Rear half of a 400 V reversing contactor's insulating case. Two drives stand 25 mm either side of the middle. Heights are from the base, depths from the seam, in mm.

- Front half: locates at heights 16 and 60; a 2.9 tapping screw enters at 60. Clips 10 wide grip both ends from height 21.7.
- TH35 rail: edge at depth 16, lip against height 4.8.
- Magnet pads rest at 11; bobbins are held down at 36.1, their ears leaving 14.5 off drive centre.
- Coil terminals: one on each drive's long ear, which reaches depth 30.6; strip's top at 40.3, M3 screw at depth 27, driven from above.
- Carriers, 38.5 wide, stop at 52.5 and travel 4.5 down.
- Interlock pivot: diameter 3, mid-width, height 52.5.
- Eight contact strips, 8.7 x 1.6: tops at 60, pitch 10, M3 screws at depth 20; 50 N wire pull. Snap-on guards cover them.
- Signal blocks slide on dovetails at height 75.5, 14.5 off drive centre, 6 wide, 2.4 high, 60°; their latches stop at depth 10.5.
- 50,000 a year.

The drives are laid in from the seam, so I mould the shell with its main pull square to that plane, 0.5° of draft and side cores for the terminal pockets. PA6-GF30 V0 gives stiff, flame-retardant walls, mostly 2 to 3 mm thick but only 1.2 mm at the sides of the noses over the magnets. The floors of the contact screws' pockets are thinner still, about 1 mm and only 0.5 mm along their inner edge, so I check the first mouldings there for holes into the magnet rooms.

The rail hook reaches 2 mm behind the lip, and its face slopes from 3.2 to 3.55 mm height to reduce play. Four small stays hold the bobbins down at 36.1 mm.

Each contact lane has a sill about 2.5 mm thick in front of the screw's end, so a pull on the wire loads the sill and not the strip's press fit. Barriers part the lanes.

A 2.8 mm dowel and a 5.8 mm spigot round the screw's pilot hole locate the front half. On each head a keeper 1.1 mm high ends just short of 10.5 mm depth, where the block's latch drops behind it.

CAD program (build123d, mm):

```python
"""Rear shell."""

from math import cos, radians, sin, tan
from build123d import *

DRAFT, WALL = 0.5, 2
PLAY, MOUTH_PLAY, SEAT, GRIP = 0.25, 0.35, 0.05, 0.08  # running fit, the same at a drafted pocket's mouth, seat, press fit
SIDES, LANES, BARRIERS = (-25, 25), (-15, -5, 5, 15), (-10, 0, 10)
MIDDLE = (0,)
WIDTH, FOOT_D, REAR_FOOT_D, FOOT_Z, FOOT_R = 93, 31.5, 30, 11, 3
RAIL_W, RAIL_Z, LIP_Z, HOOK_D, HOOK_REACH = 35.3, 4.8, 3.2, 16, 2
RECESS_D = RAIL_W - HOOK_D
HOOK_RISE = 0.35
CHANNEL_X, CHANNEL_W, CHANNEL_Z, SLOT_W, SLOT_Z = 16, 5.3, 8, 5.2, (7.5, 11.2)
LATCH_W = 12.7
LATCH_Z = (0.8, 7.6)
WING_W = 19.5
WING_Z = (4.7, 5.8)
LATCH_TRAVEL = 2.5
LUG_W = 6
LUG_D = 2
TOWER_W, TOWER_D, HEAD_Z, NOTCH_Z, NOTCH_D = 43, 19.5, 75.5, 72, 5
NOSE_W, NOSE_D, BAND_Z, BAND_D, RIB_W, RIB_D = 19, 26, (20.5, 30.5, 33), 29.3, 2.4, 28.8
DECK_Z, FIN_D, FIN_BEVEL, FIN_SLOPE, DIMPLE, DIMPLE_DEPTH, DIMPLE_Z = 47, 30, 4, 5, 4.5, 0.2, 15.5
ROOM_W, ROOM_D, WELL_W, WELL_D, WELL_Z, CEILING_Z, STAY_X, STAY_D = 39, 16.5, 16.6, 22.6, 51.3, 52.5, 8.9, 6
WEB_D, WEB_Z, DOWEL, DOWEL_Z = 4, 64.5, 3, 16
CASE_SCREW = 2.9
CASE_PILOT = 2.4
SPIGOT = 6
BOSS_D = 6.5
DOVETAIL_X, DOVETAIL_W, DOVETAIL_H, DOVETAIL_D, DOVETAIL_ANGLE = 14.5, 6, 2.4, 9, 60
CLIP_Z, CLIP_W, CLIP_T, CLIP_R, CLIP_LEG, CLIP_LIP, CLIP_HOOK, CLIP_FLARE = 21.7, 10, 0.4, 2.4, 1.6, 1.2, 110, 60
CLIP_X = WIDTH / 2 - CLIP_T - PLAY
SCREW_D, STRIP_Z, REACH, LANE_W, SILL_H, POCKET_H, FIN_H, CHEEK_H = 20, 60, 4.3, 7.7, 3.4, 7.8, 10.2, 8.8
HEAD_D, DECK_D = SCREW_D - REACH, SCREW_D + REACH
STRIP_T = 1.6
PAD_W = 8.7
TONGUE_W = 4.6
THREAD = 3
GUARD_W = 37.4
WIRE_X = 2.25
MOUTH_H = (-0.8, 3.2)
TAB = 0.65
TAB_H = (6, 7.4)
BARB, BARB_L = 0.5, 2
STROKE = 4.5
FLANGE_T = 1.4
EAR_X = 14.5
EAR_W = 9
EAR_Z = (34.7, 43.5)
LONG_EAR_D = 30.6
COIL_SCREW_D = 27
COIL_STRIP_Z = 40.3
BOX_W, BOX_Z, BOX_D, BOX_WALL, LEDGE_Z, LEDGE_D, BOX_HOLE, BOX_MOUTH = 12, (32.4, 46.6), 32.4, 1.2, 37, 33.2, 6, 2.7
FRAME_D = 3
PLATE_D = 1
GUIDES_W = 40.2
TEE_Z = (77.2, 79)
LEAD_IN = 0.6
ROCKER_ARM = 7
ROCKER_HUB = 2.7
ROCKER_T = 4
PIVOT = 3
ROCKER_Z = 52.5
ROCKER_WINDOW_Z = (38.5, 44)
LATCH_SPRING = (0.45, 3, 14, 17, 13)
CATCH_X = 6.4
CATCH_W = 4.4
CATCH_D = 10.5
KEEPER_H = 1.1
CUT = Mode.SUBTRACT
ON_FLOOR = (Align.CENTER, Align.CENTER, Align.MIN)


def pair(x):
    return -x, x


def twice(xs):
    """The same places in both towers."""
    return [side + x for side in SIDES for x in xs]


def drafted_pad(width, height, length, angle):
    with BuildPart() as pad:
        with BuildSketch():
            Rectangle(width, height)
        extrude(amount=length)
        if angle:
            draft(pad.faces().filter_by(Axis.Z, reverse=True), Plane.XY, angle)
    return pad.part


def along_y(xs, width, heights, depths, mode=Mode.ADD, angle=DRAFT, zero=0):
    """A drafted pad or pocket at each x, extruded from the first depth to the second."""
    with Locations(*[(x, -depths[0], sum(heights) / 2 - zero) for x in xs]):
        add(drafted_pad(width, heights[1] - heights[0], abs(depths[1] - depths[0]), angle),
            rotation=(90 if depths[1] > depths[0] else -90, 0, 0), mode=mode)


def along_z(xs, width, depths, heights, mode=Mode.ADD, angle=DRAFT, zero=0):
    """A drafted pad or pocket at each x, extruded from the first height to the second."""
    with Locations(*[(x, -sum(depths) / 2, heights[0] - zero) for x in xs]):
        add(drafted_pad(width, depths[1] - depths[0], abs(heights[1] - heights[0]), angle),
            rotation=(0 if heights[1] > heights[0] else 180, 0, 0), mode=mode)


def along_x(xs, width, corners, mode=Mode.ADD):
    """Sketches a side profile of (depth, height) corners at each x, and extrudes it both ways."""
    with BuildSketch(*[Plane.YZ.offset(x) for x in xs]) as outline:
        Polygon(*[(-d, z) for d, z in corners], align=None)
    extrude(outline.sketch, width / 2, both=True, mode=mode)


def dovetails(xs, z, depths, grow=0, mode=Mode.ADD):
    """The rails that a block slides on, or their grooves."""
    with BuildSketch(Plane.XZ.offset(depths[0])) as outline:
        with Locations(*[(x, z + DOVETAIL_H) for x in xs]):
            Trapezoid(DOVETAIL_W, DOVETAIL_H + PLAY, DOVETAIL_ANGLE, rotation=180, align=(Align.CENTER, Align.MIN))
        if grow:
            offset(amount=grow, kind=Kind.INTERSECTION)
    extrude(outline.sketch, depths[1] - depths[0], taper=0 if grow else DRAFT, mode=mode)


def cut_terminal_row(towers, screw_d, strip_z, fin_d, low_z, lane_w, edge_r=0):
    """Four lanes between barriers, with grooves for the contact strips and the guard's tabs, and notches for its barbs."""
    lanes, wall_d, top = [t + x for t in towers for x in LANES], screw_d - REACH, strip_z + FIN_H
    along_y(lanes, lane_w, (low_z - 1, top + 1), (fin_d, screw_d + REACH), CUT)
    along_y(lanes, lane_w, (strip_z - SILL_H, top + 1), (fin_d, wall_d), CUT)
    if edge_r:
        fillet([e for e in edges() if e.center().Y < -screw_d - REACH - 1 and e.length > FIN_H], edge_r)
    along_y(lanes, PAD_W + PLAY, (strip_z - STRIP_T - 2 * SEAT, strip_z + 2 * SEAT), (fin_d, screw_d + WALL), CUT)
    along_y(lanes, PAD_W - GRIP, (strip_z - STRIP_T, strip_z), (fin_d, wall_d), CUT, 0)
    along_y([t + x for t in towers for x in pair(GUARD_W / 2)], 2 * TAB + PLAY, TAB_H, (fin_d, screw_d + REACH), CUT, 0, -strip_z)
    along_z([t + x for t in towers for x in BARRIERS], 2 * WALL, (wall_d, wall_d + BARB_L + PLAY), (top, top - 2 * BARB), CUT, 0)
    # each screw's end stands behind a sill, so that a pull on the wire can't draw the strip out
    along_z(lanes, THREAD + WALL, (screw_d - THREAD, screw_d + THREAD / 2 + PLAY), (strip_z - STRIP_T, strip_z - POCKET_H), CUT)


def shell_hollow(front):
    """All that is open toward the seam."""
    with BuildPart() as hollow:
        # slots for M4 screws; they also let air in
        along_y(twice(pair(CHANNEL_X))[:3 if front else 4], SLOT_W, SLOT_Z, (0, (FOOT_D if front else REAR_FOOT_D) - WALL))
        fillet([e for e in hollow.edges().group_by(Axis.Y)[0] if e.length < SLOT_Z[1] - SLOT_Z[0]], WALL)
        # magnet rooms
        along_y(SIDES, ROOM_W, (FOOT_Z, CEILING_Z), (0, ROOM_D))
        along_y(twice(pair((ROOM_W + NOSE_W - WALL) / 4)), (ROOM_W - NOSE_W + WALL) / 2, (CHANNEL_Z, DECK_Z), (0, ROOM_D))
        along_y(SIDES, WELL_W, (FOOT_Z, WELL_Z), (0, WELL_D))
        along_y(SIDES, WELL_W, (BAND_Z[0] + WALL, BAND_Z[1] - 1), (0, BAND_D - WALL))
        along_y(SIDES, ROOM_W, (DECK_Z + WALL, WELL_Z), (0, WELL_D))
        # windows for the bobbins' ears
        along_y(twice([-EAR_X]), EAR_W + PLAY, (EAR_Z[0] - 2 * SEAT, EAR_Z[1] + PLAY), (ROOM_D, TOWER_D), angle=0)
        along_y(twice([EAR_X]), EAR_W + 4 * PLAY + 2 * SEAT, (EAR_Z[0] - PLAY - SEAT, BOX_Z[1] - BOX_WALL), (0, LONG_EAR_D + PLAY))
        # arc chambers and the carriers' guides
        along_y(twice(LANES), LANE_W, (CEILING_Z + WALL, HEAD_Z - WALL), (0, HEAD_D - WALL))
        along_y(twice(LANES), TONGUE_W + PLAY, (STRIP_Z - STRIP_T, STRIP_Z + 1), (HEAD_D - WALL, HEAD_D), angle=0)
        along_y(SIDES, LANES[-1] - LANES[0] + LANE_W, (DECK_Z, HEAD_Z), (0, PLATE_D + PLAY))
        along_y(twice(LANES), LANE_W, (NOTCH_Z, TEE_Z[1]), (0, FRAME_D + PLAY))
        along_y(SIDES, GUIDES_W, (HEAD_Z - WALL, TEE_Z[1]), (0, FRAME_D + PLAY))
        along_y(twice(pair(GUIDES_W / 2 + PLAY - WALL)), 2 * WALL, (NOTCH_Z - WALL - STROKE - 1, TEE_Z[1]), (0, FRAME_D + PLAY))
        along_y(twice(pair(TOWER_W / 2)), 2 * WALL, (NOTCH_Z, TEE_Z[1]), (0, NOTCH_D))
        # interlock room, pivot bearing and dowel holes
        along_y(MIDDLE, 2 * ROCKER_ARM, ROCKER_WINDOW_Z, (0, ROCKER_T / 2 + PLAY))
        along_y(MIDDLE, 2 * SIDES[1] - TOWER_W, (BAND_Z[0], ROCKER_Z + ROCKER_HUB + MOUTH_PLAY), (0, ROCKER_T / 2 + PLAY))
        with BuildSketch(Plane.XZ):
            with Locations((0, ROCKER_Z)):
                Circle((PIVOT + PLAY) / 2)
            with Locations((0, STRIP_Z)):
                Circle((CASE_SCREW + MOUTH_PLAY if front else CASE_PILOT) / 2)
            if front:
                with Locations((0, DOWEL_Z)):
                    Circle(DOWEL / 2)
        extrude(amount=WEB_D if front else BOSS_D, both=True)
        if front:  # seat of the spigot round the case screw, and lead-ins for the damping pads
            with Locations((0, 0, STRIP_Z)):
                Cylinder(SPIGOT / 2, WALL, rotation=(90, 0, 0), align=ON_FLOOR)
            along_x(SIDES, WELL_W + 1, [(0, FOOT_Z + PLAY), (0, FOOT_Z - 1), (2 * WALL, FOOT_Z + PLAY)])
        # rail recess, IEC 60715 TH35
        along_y(MIDDLE, WIDTH + 2, (-1, RAIL_Z), (0, RECESS_D if front else HOOK_D - HOOK_REACH))
        if front:  # ways of the latches, their lugs and their springs
            along_y(SIDES, LATCH_W + 4 * PLAY, (-1, CHANNEL_Z), (0, FOOT_D))
            along_y(SIDES, WING_W + 4 * PLAY, (WING_Z[0] - 1.5 * PLAY, WING_Z[1] + 1.5 * PLAY), (0, FOOT_D))
            along_y(SIDES, LUG_W + 2 * PLAY, (RAIL_Z, FOOT_Z + 1), (0, LUG_D + LATCH_TRAVEL))
            along_y(SIDES, LATCH_SPRING[1] + 2 * PLAY, (RAIL_Z, FOOT_Z + 1), (0, LUG_D + LATCH_SPRING[4]))
        else:  # slot behind the fixed hook
            along_x(MIDDLE, WIDTH + 2, [(0, RAIL_Z), (0, LIP_Z), (HOOK_D - HOOK_REACH, LIP_Z), (HOOK_D, LIP_Z + HOOK_RISE),
                                        (HOOK_D, RAIL_Z - HOOK_D * tan(radians(DRAFT)))])
            along_y(SIDES, LATCH_W, (RAIL_Z + FLANGE_T, FOOT_Z - WALL), (0, HOOK_D))
    return hollow.part


def clip_line():
    """Corners of the clip's inner face, from the middle of its back to one end."""
    hook, flare = radians(CLIP_HOOK - 90), radians(CLIP_FLARE - CLIP_HOOK + 90)
    corner, dent = CLIP_R * tan(radians(CLIP_HOOK / 2)), (CLIP_R + CLIP_T) * tan(radians(CLIP_FLARE / 2))
    heel = Vector(0, CLIP_R + CLIP_T - corner - TOWER_D)
    valley = heel + Vector(cos(hook), sin(hook)) * (corner + CLIP_LEG + dent)
    return Vector(0, 0), heel, valley, valley + Vector(cos(flare), -sin(flare)) * (dent + CLIP_LIP)


front = False

foot_d, top = FOOT_D if front else REAR_FOOT_D, STRIP_Z + FIN_H
with BuildPart() as body:
    # towers with their terminal decks
    along_y(SIDES, TOWER_W, (CHANNEL_Z, HEAD_Z), (0, HEAD_D))
    along_y(SIDES, TOWER_W, (CHANNEL_Z, CEILING_Z), (0, TOWER_D))
    along_y(SIDES, TOWER_W, (DECK_Z, STRIP_Z + CHEEK_H), (0, FIN_D))
    along_y(SIDES, LANES[-1] - LANES[0], (DECK_Z, top), (0, FIN_D))
    along_x(MIDDLE, WIDTH, [(DECK_D, DECK_Z), (FIN_D, DECK_Z), (FIN_D, DECK_Z + FIN_BEVEL)], CUT)
    along_x(MIDDLE, WIDTH, [(FIN_D - FIN_BEVEL, top), (FIN_D, top), (FIN_D, top - FIN_SLOPE), (FIN_D - 1, top - FIN_SLOPE / 2)], CUT)
    cut_terminal_row(SIDES, SCREW_D, STRIP_Z, FIN_D, DECK_Z, LANE_W)
    # noses over the magnets, with band and rib
    along_y(SIDES, NOSE_W, (CHANNEL_Z, CEILING_Z), (0, DECK_D))
    along_y(SIDES, NOSE_W, (CHANNEL_Z, BAND_Z[1]), (0, NOSE_D))
    along_y(SIDES, NOSE_W, BAND_Z[::2], (0, BAND_D))
    along_x(SIDES, NOSE_W, [(DECK_D, BAND_Z[2]), (BAND_D, BAND_Z[2]), (BAND_D, BAND_Z[1])], CUT)
    along_y(SIDES, RIB_W, (BAND_Z[0] + WALL, CEILING_Z), (0, RIB_D))
    with Locations(*[(x, -BAND_D, sum(BAND_Z[:2]) / 2) for x in SIDES], *[(x, -TOWER_D, DIMPLE_Z) for x in twice([-CHANNEL_X])]):
        Cylinder(DIMPLE / 2, 2 * DIMPLE_DEPTH, rotation=(90, 0, 0), mode=CUT)
    # boxes round the coil terminals
    box_x = twice([(TOWER_W - BOX_W) / 2])
    along_y(twice([TOWER_W / 4]), TOWER_W / 2, (BOX_Z[0], CEILING_Z), (0, DECK_D))
    along_y(box_x, BOX_W, BOX_Z, (0, BOX_D))
    along_y(box_x, BOX_W, (BOX_Z[0], LEDGE_Z), (0, LEDGE_D))
    along_y(twice([EAR_X - WIRE_X, EAR_X + WIRE_X]), BOX_MOUTH, MOUTH_H, (BOX_D, COIL_SCREW_D), CUT, zero=-COIL_STRIP_Z)
    with Locations(*[(x, -COIL_SCREW_D, EAR_Z[1]) for x in twice([EAR_X])]):
        Cylinder(BOX_HOLE / 2, STRIP_Z - EAR_Z[1], align=ON_FLOOR, mode=CUT)
    # foot
    along_y(MIDDLE, WIDTH, (0, FOOT_Z), (0, foot_d))
    corners = [e for e in body.edges() if abs(e.center().Y + foot_d) < 0.01 and e.center().Z < FOOT_Z]
    fillet(ShapeList(corners).sort_by(Axis.X)[0 if front else -1], FOOT_R)
    channel_d = (foot_d, RECESS_D if front else HOOK_D + WALL)
    along_y(twice(pair(CHANNEL_X)), CHANNEL_W, (-1, CHANNEL_Z), channel_d, CUT)
    along_y(MIDDLE, 2 * SIDES[1] - TOWER_W, (-1, CHANNEL_Z), (foot_d, WEB_D), CUT)
    if front:
        along_y(SIDES, WING_W + 2 * PLAY, (LATCH_Z[1], FOOT_Z + 1), (FOOT_D, NOSE_D), CUT)
    else:
        along_y(SIDES, NOSE_W + WALL, (-1, CHANNEL_Z), channel_d, CUT)
    # seats of the clips
    seam, heel, valley, end = clip_line()
    heel += (TOWER_D * tan(radians(DRAFT)), 0)
    with BuildSketch(Plane.XY.offset(CLIP_Z - PLAY)) as seats:
        with Locations((-CLIP_X, 0)):
            Polygon(seam, (-WALL, 0), (-WALL, -DECK_D), (end.X + WALL, -DECK_D), (end.X + WALL, valley.Y), valley, heel, align=None)
        fillet(seats.vertices().sort_by_distance((heel.X - CLIP_X, heel.Y, 0))[0], CLIP_R)
        mirror(about=Plane.YZ)
    extrude(amount=CLIP_W + 2 * PLAY, dir=(0, 0, 1), mode=CUT)
    # web between the towers, and rails for the blocks
    along_y(MIDDLE, 2 * SIDES[1] - ROOM_W, (CHANNEL_Z, WEB_Z), (0, WEB_D))
    dovetails(twice(pair(DOVETAIL_X)), HEAD_Z, (FRAME_D + PLAY, DOVETAIL_D if front else HEAD_D))
    if not front:  # dowel, and the case screw's boss with its spigot
        along_y(MIDDLE, 2 * SIDES[1] - ROOM_W, pair(SPIGOT / 2 + PLAY), (0, BOSS_D), zero=-STRIP_Z)
        with BuildSketch(Plane.ZX):
            for d, z in (DOWEL, DOWEL_Z), (SPIGOT, STRIP_Z):
                with Locations((z, 0)):
                    Circle(d / 2 - 2 * SEAT)
        extrude(amount=WALL)
        chamfer(body.edges().group_by(Axis.Y)[-1], MOUTH_PLAY)
    add(shell_hollow(front), mode=CUT)
    # stays that hold the bobbins down on cores and pads
    stay_z = EAR_Z[0] + FLANGE_T
    along_y(twice(pair(STAY_X)), FLANGE_T, (stay_z, EAR_Z[1]), (ROOM_D, STAY_D))
    chamfer([body.edges().sort_by_distance((x, -STAY_D, stay_z))[0] for x in twice(pair(STAY_X))], LEAD_IN)
    if not front:  # keepers for the blocks' latches
        along_y(twice([-CATCH_X]), CATCH_W, (HEAD_Z - PLAY, HEAD_Z + KEEPER_H), (FRAME_D + PLAY, CATCH_D - SEAT))

result = body.part
```
